This is the foot of a bench-mounted robot arm. Datum: pad centre, z up, angles anticlockwise from +x.

- Bench: 200 mm round pad; M8 bolts on a 158 mm circle at 45°, 135°, 225° and 315°; 6 mm pins, 8 mm tall, on that circle at 35° and 215°.
- Arm: steel flange 109 mm across, its face at z = 43, with a spigot 81.96 mm × 3 mm pointing down. Eight M5 threads on a 96 mm circle, from 22.5° every 45°; a 3 mm dowel on that circle at -45°, 3 mm proud.
- Supply connector facing +y: six-sided plate 44 × 32 mm, two M3 screws 30 mm apart, 20 mm opening. Its leads rise through the middle.
- An M4 earth screw inside.
- Loads: 204 Nm tilting, 204 Nm about z.
- Coolant mist; the arm is sealed at its flange.
- 800 a year; no tool over €25,000.

The shape is hollow, with pads, a tunnel and a sloping skirt, so at 800 a year I cast it in A356 in a gravity die with 2° draft and machine only the faces that mate.

It is 180 mm across. It stands on four corner pads, 2 mm proud of the rest, so only these need milling flat. The feet are 13 mm thick; tilting over a diagonal pulls 204 / 0.158 = 1.3 kN on one M8. One pin gets a round hole and the other a radial slot, which takes up error in their spacing.

Walls are about 6 mm, but 5 mm beside the bolts' pockets and 4.4 mm round the pockets' corners. The 8 mm deck has an 82 mm register for the arm's spigot, and the M5 screws come from below with 7 mm under their heads. The middle is open for the leads, except for a lug that carries the earth thread. One side is cut flat, 70 mm from the centre, with a 1.5 mm deep seat that keeps the connector from turning.

The part in CadQuery (millimetres):

```python
"""Base."""

import math
import cadquery as cq


class Screws:
    """A ring of screws or pins: thread or diameter, length, pitch circle, and the angle of each."""

    def __init__(self, m, length, pcd, angles):
        self.m, self.length, self.pcd, self.angles = m, length, pcd, angles


def spaced(count, first=0.0):
    return tuple(first + 360 * k / count for k in range(count))


LEAD = 0.5  # lead-in chamfer
DOWEL_HOLE = 3.02
CLEAR = {2: 2.4, 2.5: 2.9, 3: 3.4, 4: 4.5, 5: 5.5, 6: 6.6}
HEAD = {2: 3.8, 2.5: 4.5, 3: 5.5, 4: 7, 5: 8.5, 6: 10}  # ISO 4762
DRILL_POINT = 118

BASE_D, BASE_H, BASE_TOP_D, BASE_SKIRT, BASE_FLAT = 180, 43, 116, 20, 70
FOOT_H, FOOT_PAD, POCKET_FROM, POCKET_R = 13, 2, 36, 20
BOLT_PCD, BOLT_HOLE, BOLT_SPOT, BOLT_SPOT_DEPTH = 158, 9, 18, 1  # four M8
PIN_D, PIN_DEPTH, PIN_ANGLE, PIN_SLOT = 6, 10, 35, 9  # 6 H7 hole and slot
BASE_OPENING, BASE_PILOT, EARTH_LUG = 82, 3, 9
BASE_WALL, BASE_DECK, CAST_DRAFT = 6, 8, 2
BASE_SCREWS = Screws(5, 16, 96, spaced(8, 22.5))
SHOULDER_TURN = -90  # the shoulder stands opposite the connector
EARTH_SCREW = Screws(4, 5, 73, (270,))
INLET_Z, INLET_W, INLET_H, INLET_SIDE, INLET_RECESS = 22, 44, 32, 29, 1.5  # six-sided seat of the connector
INLET_HOLE = 20
INLET_SCREWS = Screws(3, 8, 30, (0, 180))  # the hole pattern of a Han 3A bulkhead housing
BASE_GRIP = BASE_DECK - 1
FEET = Screws(8, 0, BOLT_PCD, spaced(4, 45))
INLET = cq.Plane(origin=(0, BASE_FLAT, INLET_Z), xDir=(-1, 0, 0), normal=(0, 1, 0))

DECK_Z = BASE_H - BASE_DECK
LEAN = math.tan(math.radians(CAST_DRAFT))


def circle_of(screws):
    """The centre of each screw of a ring."""
    return [(screws.pcd / 2 * math.cos(math.radians(a)), screws.pcd / 2 * math.sin(math.radians(a))) for a in screws.angles]


def level(z):
    return cq.Workplane("XY", origin=(0, 0, z))


def turned(*corners):
    """A solid of revolution about z through corners (r, z)."""
    return cq.Workplane("XZ").polyline(corners).close().revolve(360, (0, 0, 0), (0, 1, 0))


def foot_zones(start, radius, z):
    """The four corners that the bolts stand in."""
    zone = cq.Sketch().rect(BASE_D / 2, BASE_D / 2).vertices().fillet(radius)
    pitch = 2 * start + BASE_D / 2
    return level(z).rarray(pitch, pitch, 2, 2).placeSketch(zone)


def base_outside():
    """The flared base."""
    r = BASE_D / 2
    body = turned((0, FOOT_PAD), (r, FOOT_PAD), (r - LEAN * (BASE_SKIRT - FOOT_PAD), BASE_SKIRT), (BASE_TOP_D / 2, BASE_H), (0, BASE_H))
    body = body.edges("%CIRCLE").edges(">>Z[1]").fillet(6)

    side = [(POCKET_FROM, FOOT_H), (POCKET_FROM - 0.8, BASE_H - 6), (POCKET_FROM - 9, BASE_H)]
    block = (
        cq.Workplane("XZ", origin=(0, BASE_D / 4, 0))
        .polyline(side + [(-x, z) for x, z in reversed(side)]).close()
        .extrude(-(BASE_D / 4 - 10))
    )
    pockets = foot_zones(POCKET_FROM, POCKET_R, FOOT_H).extrude(BASE_H, taper=-CAST_DRAFT)
    pads = level(0).circle(r).extrude(FOOT_PAD).intersect(foot_zones(POCKET_FROM, POCKET_R, 0).extrude(FOOT_PAD))
    beyond_flat = cq.Workplane("XY").box(2 * BASE_D, BASE_D, 4 * BASE_H, centered=(True, False, True)).translate((0, BASE_FLAT, 0))
    return body.union(block).cut(pockets).union(pads).cut(beyond_flat)


def base_room():
    """The hollow under the base, with a tunnel to the connector."""
    r = BASE_D / 2 - BASE_WALL
    room = turned((0, -3), (r, -3), (r - LEAN * BASE_SKIRT, BASE_SKIRT - 3), (BASE_TOP_D / 2, DECK_Z), (0, DECK_Z))
    room = room.edges("%CIRCLE").edges("not <Z").fillet(4)

    mouth = cq.Sketch().rect(2 * (POCKET_FROM - BASE_WALL - 2), BASE_D / 4).vertices().fillet(5)
    tunnel = level(-3).center(0, BASE_D / 3).placeSketch(mouth).extrude(DECK_Z + 3, taper=CAST_DRAFT)
    corners = foot_zones(POCKET_FROM - BASE_WALL + 1.5, POCKET_R + BASE_WALL, -3).extrude(BASE_H, taper=-CAST_DRAFT)

    end, low, high = BASE_FLAT - BASE_WALL - 1, -10, BASE_H + 10
    behind_wall = (
        cq.Workplane("YZ")
        .polyline([(-BASE_D, low), (end - LEAN * low, low), (end - LEAN * high, high), (-BASE_D, high)]).close()
        .extrude(BASE_D, both=True)
    )
    return room.union(tunnel).cut(corners).intersect(behind_wall).faces(">Y").edges(">Z").fillet(2)


def base_opening():
    """The hole in the deck, round the earth lug."""
    lug = level(DECK_Z).center(BASE_OPENING / 2 - 2, 0).circle(EARTH_LUG).extrude(BASE_DECK)
    return (
        level(DECK_Z).circle(BASE_OPENING / 2 - 1).extrude(BASE_DECK)
        .cut(lug)
        .edges("|Z").fillet(7)
        .rotate((0, 0, 0), (0, 0, 1), EARTH_SCREW.angles[0])
    )


def inlet_seat():
    w, h, side = INLET_W / 2, INLET_H / 2, INLET_SIDE / 2
    return (
        cq.Workplane(INLET)
        .polyline([(w, 0), (side, h), (-side, h), (-w, 0), (-side, -h), (side, -h)]).close()
        .extrude(-INLET_RECESS)
        .edges("|Y").fillet(3.5)
    )


def pin_slot():
    return level(0).polarArray(BOLT_PCD / 2, PIN_ANGLE, 360, 1).slot2D(PIN_SLOT, PIN_D).extrude(PIN_DEPTH)


def pin_hole():
    """A reamed blind hole with its drill point."""
    r = PIN_D / 2
    point = r / math.tan(math.radians(DRILL_POINT / 2))
    return (
        turned((0, 0), (r, 0), (r, PIN_DEPTH), (0, PIN_DEPTH + point))
        .translate((BOLT_PCD / 2, 0, 0))
        .rotate((0, 0, 0), (0, 0, 1), PIN_ANGLE + 180)
    )


def open_seats():
    """The seats of the two bolts beside the pins run out to the rim."""
    return (
        level(FOOT_H)
        .polarArray(BOLT_PCD / 2 + BOLT_SPOT / 2, FEET.angles[0], 360, 2)
        .slot2D(2 * BOLT_SPOT, BOLT_SPOT)
        .extrude(-BOLT_SPOT_DEPTH)
    )


def deck_holes(screws, d, depth):
    """Round holes that go up into the deck from below."""
    return level(DECK_Z).pushPoints(circle_of(screws)).circle(d / 2).extrude(depth)


r, floor = BASE_OPENING / 2, BASE_H - BASE_PILOT - 0.5
pilot = turned((0, floor), (r, floor), (r, BASE_H - LEAD), (r + LEAD, BASE_H), (0, BASE_H))

base = (
    base_outside()
    .cut(base_room())
    .cut(base_opening())
    .cut(pilot)
    .cut(pin_slot())
    .cut(inlet_seat())
    .cut(open_seats())
    .cut(pin_hole())
)

# four M8
base = base.copyWorkplane(level(FOOT_H)).pushPoints(circle_of(FEET)).cboreHole(BOLT_HOLE, BOLT_SPOT, BOLT_SPOT_DEPTH, FOOT_H)

# screws, earth screw and dowel in the deck
dowel_angle = BASE_SCREWS.angles[0] + 180 / len(BASE_SCREWS.angles) + SHOULDER_TURN
dowel = Screws(DOWEL_HOLE, BASE_DECK, BASE_SCREWS.pcd, (dowel_angle,))
base = (
    base.cut(deck_holes(BASE_SCREWS, CLEAR[BASE_SCREWS.m], BASE_DECK))
    .cut(deck_holes(BASE_SCREWS, math.ceil(HEAD[BASE_SCREWS.m] + 0.5), BASE_DECK - BASE_GRIP))
    .cut(deck_holes(EARTH_SCREW, EARTH_SCREW.m, BASE_DECK - BASE_PILOT - 0.5))
    .cut(deck_holes(dowel, dowel.m, dowel.length))
)

# the connector's screws and leads
inlet_floor = cq.Workplane(INLET).workplane(offset=-INLET_RECESS)
base = base.copyWorkplane(inlet_floor).pushPoints(circle_of(INLET_SCREWS)).hole(INLET_SCREWS.m, BASE_WALL + 1)
base = base.copyWorkplane(inlet_floor).pushPoints([(0, 0)]).hole(INLET_HOLE, BASE_WALL + 1)

result = base
```
